We need the outer third of a front wheel whose rim is made of free rollers. z runs outward from the motor's inboard face.

The motor offers a face at z 62, a 20 mm pilot 2 mm high and six M4 threads on a 67 mm circle. Its body stands inside the wheel, 84 mm across from z 52 to 62. A hubcap lies on the outside, from z 65.

A middle frame ends at z 52 and carries the inner half of eight spokes, the first at 14.5°. Its moulding gate lies on that end, at radius 55 on the first spoke, and needs room. Your part adds the outer half and traps eight steel pins, 4 × 50 mm, that lie at z 52, tangent at radius 70. On each pin turns a roller 40 mm long and 30 mm across. Four 2.9 mm tapping screws join both parts at radius 48, the first at 25.75°.

The rolling radius is 85 mm. One roller may carry 150 N, and drive pushes it along its pin with 59 N. Wet grass, grit. 100,000 a year.

Eight half-spokes with pin seats would be slow to machine. A moulding in PA6-GF30 forms them all, and since the split runs through the pins' axes, every seat opens toward z 52 and needs no slide.

The web is 3 mm thick, from z 62 to 65, with a 20.2 mm hole for the pilot and six 4.5 mm holes. A rim at radius 51 to 54 carries the spokes down to z 52.

Each spoke leaves 0.4 mm to the roller's end, so 4.6 mm of pin lie in each seat. Under 150 N that is 75 / (4 × 4.6) = 4 MPa. At its narrowest a whole spoke is about 5.5 mm wide and 9 deep. The drive force reaches it at the pin, about 15 mm further out, and bends it with 59 × 15 = 890 N mm, or about 20 MPa.

Spokes end at radius 80, inside the rolling circle. Four bosses reach down to the frame, with the screw heads sunk in from outside.

The model, in CadQuery:

```python
"""Omni hub."""

import math
import cadquery as cq


def both(half):
    """A closed outline from the corners (x, y) of its half on +y."""
    return [*half, *((x, -y) for x, y in reversed(half))]


def polar(r, angle):
    return r * math.cos(math.radians(angle)), r * math.sin(math.radians(angle))


WALL, DRAFT = 3, 1
MOTOR_FACE = 62
WHEEL_BOLTS, WHEEL_PILOT = [polar(33.5, 60 * k) for k in range(6)], 20
WEB = MOTOR_FACE + WALL
ROWS = (18, 52)
ROLLERS = 8
ROLLER_R = 70
ROLLER_LENGTH = 40
SPOKES = (37, 14.5)  # where the first spoke of each row stands
PIN_D = 4
PIN_LENGTH = 50
SPOKE_HALF = 4.5
CARRIER_GATE = polar(55, SPOKES[1])  # the middle frame's gate; the hub has a dimple over it
OMNI_SCREWS = [polar(48, sum(SPOKES) / 2 + 90 * k) for k in range(4)]


def drawn_in(corners, inset):
    """The corners of a clockwise outline, drawn in by inset."""
    flat, found = [cq.Vector(x, y) for x, y in corners], []
    for k, p in enumerate(flat):
        a, b = (p - flat[k - 1]).normalized(), (flat[(k + 1) % len(flat)] - p).normalized()
        q = p + cq.Vector(a.y + b.y, -a.x - b.x) * (inset / (1 + a.dot(b)))
        found.append((q.x, q.y))
    return found


def turned(profile):
    """A section (radius, z) revolved about z."""
    return cq.Workplane("XZ").polyline(profile).close().revolve(360, (0, 0, 0), (0, 1, 0))


def level(z):
    return cq.Workplane("XY", origin=(0, 0, z))


def half_spoke(z):
    """The upper half of a spoke, on +x."""
    turn = math.radians(180 / ROLLERS)
    edge = lambda x: (x * math.sin(turn) - ROLLER_LENGTH / 2 - 0.4) / math.cos(turn)
    corners = both([(52, 6), (57, edge(60)), (60, edge(60)), (83, edge(83))])
    wedge = (
        level(z)
        .polyline(corners).close()
        .workplane(offset=SPOKE_HALF)
        .polyline(drawn_in(corners, SPOKE_HALF * math.tan(math.radians(DRAFT)))).close()
        .loft(ruled=True)
    )
    rounded = turned([(45, z), *((75.8 + u, z + v) for u, v in (polar(4.6, a) for a in (0, 25, 50, 75))), (75.8, z + 4.6), (45, z + 4.6)])
    return wedge.intersect(rounded)


def make_omni_hub():
    z = ROWS[1]
    hub = turned([(51.2, z), (53.8, z), (53.6, WEB), (0, WEB), (0, MOTOR_FACE), (51, MOTOR_FACE)])

    spoke = half_spoke(z)
    for k in range(ROLLERS):
        hub = hub.union(spoke.rotate((0, 0, 0), (0, 0, 1), SPOKES[1] + k * 360 / ROLLERS))
    hub = hub.union(level(MOTOR_FACE + 1).pushPoints(OMNI_SCREWS).circle(10.4 / 2).extrude(z - MOTOR_FACE - 1, taper=DRAFT))

    # the pins' seats
    seat = cq.Workplane("XZ", origin=(ROLLER_R, 0, z)).circle((PIN_D + 0.05) / 2).extrude(PIN_LENGTH / 2 + 0.2, both=True)
    for k in range(ROLLERS):
        hub = hub.cut(seat.rotate((0, 0, 0), (0, 0, 1), SPOKES[1] + (k + 0.5) * 360 / ROLLERS))

    # the holes by which a wheel sits on its motor
    hub = hub.cut(level(MOTOR_FACE - 1).pushPoints(WHEEL_BOLTS).circle(4.5 / 2).extrude(WALL + 2))
    hub = hub.cut(level(MOTOR_FACE - 1).circle((WHEEL_PILOT + 0.2) / 2).extrude(WALL + 2))

    hub = hub.cut(level(z + WALL).pushPoints(OMNI_SCREWS).circle(6 / 2).extrude(WEB + 1 - z - WALL, taper=-DRAFT))
    hub = hub.cut(level(z - 1).pushPoints(OMNI_SCREWS).circle(3.3 / 2).extrude(5))
    return hub.cut(level(z - 1).pushPoints([CARRIER_GATE]).circle(5.6 / 2).extrude(1.8, taper=5))


result = make_omni_hub()
```
